Two swivelling hose stems plug side by side into a pump body, 25 mm apart, and this piece must stop pressure and hose pull from drawing them out while leaving them free to turn. Each stem is 9.75 mm thick, with a 14.5 mm collar whose outer face lies 0.1 mm inside the seat that the piece is fixed to. The seat has one hole for a 2.2 mm thread-cutting screw, midway between the stems on the line of their axes. The piece is fitted from above after the stems; a wall stands 4.8 mm from the seat, and a lid 16.3 mm above the axes. At the 2 bar test each stem pushes with 19 N, and a tug on a hose adds to that.

Since the stems are already in place, a closed plate can't go over them. I make a fork with two slots open at the bottom, which drops behind both collars at once.

The slots are 10.35 mm wide, 0.3 mm clear of the stem on each side, so it turns freely. Each collar is still overlapped by about 2 mm on both sides. One screw through a 2.4 mm hole in the middle clamps the fork to its seat.

It is cut by laser from 2.5 mm stainless sheet and tumbled to take the burr off the edges that face the collars. The flat blank, 44 x 18 mm, needs no bending. Its narrowest web, below the screw hole, is 3.8 mm, and those outside the slots are 4.3 mm, all well over the sheet's thickness. With the sheet at 2.5 mm, 2.3 mm remains to the wall for the screw's head.

CAD program (FreeCAD, mm):

```python
"""Retainer. A fork that drops behind the stop collars of both stems."""

import FreeCAD as App
import Part
from FreeCAD import Vector

TAPPING_CLEAR = 2.4
PORT_X = 12.5
STEM_D = 9.75
RETAINER_W, RETAINER_H, RETAINER_T, RETAINER_DROP = 44, 18, 2.5, 5
FORK_PLAY = 0.3

slot_w = STEM_D + 2 * FORK_PLAY


def make_slot(x):
    r = slot_w / 2
    bottom = -2 * RETAINER_DROP  # runs out past the lower edge
    a = Vector(x - r, bottom, 0)
    b = Vector(x + r, bottom, 0)
    c = Vector(x + r, 0, 0)
    d = Vector(x - r, 0, 0)
    wire = Part.Wire([
        Part.LineSegment(a, b).toShape(),
        Part.LineSegment(b, c).toShape(),
        Part.Arc(c, Vector(x, r, 0), d).toShape(),
        Part.LineSegment(d, a).toShape(),
    ])
    return Part.Face(wire).extrude(Vector(0, 0, RETAINER_T))


slots = [make_slot(-PORT_X), make_slot(PORT_X)]
hole = Part.makeCylinder(TAPPING_CLEAR / 2, RETAINER_T)

retainer = Part.makeBox(
    RETAINER_W, RETAINER_H, RETAINER_T, Vector(-RETAINER_W / 2, -RETAINER_DROP, 0)
)
corners = [e for e in retainer.Edges if e.BoundBox.ZLength > RETAINER_T / 2]
retainer = retainer.makeFillet(1.5, corners)
for slot in slots:
    retainer = retainer.cut(slot)
retainer = retainer.cut(hole)

result = retainer
Part.show(result)
```
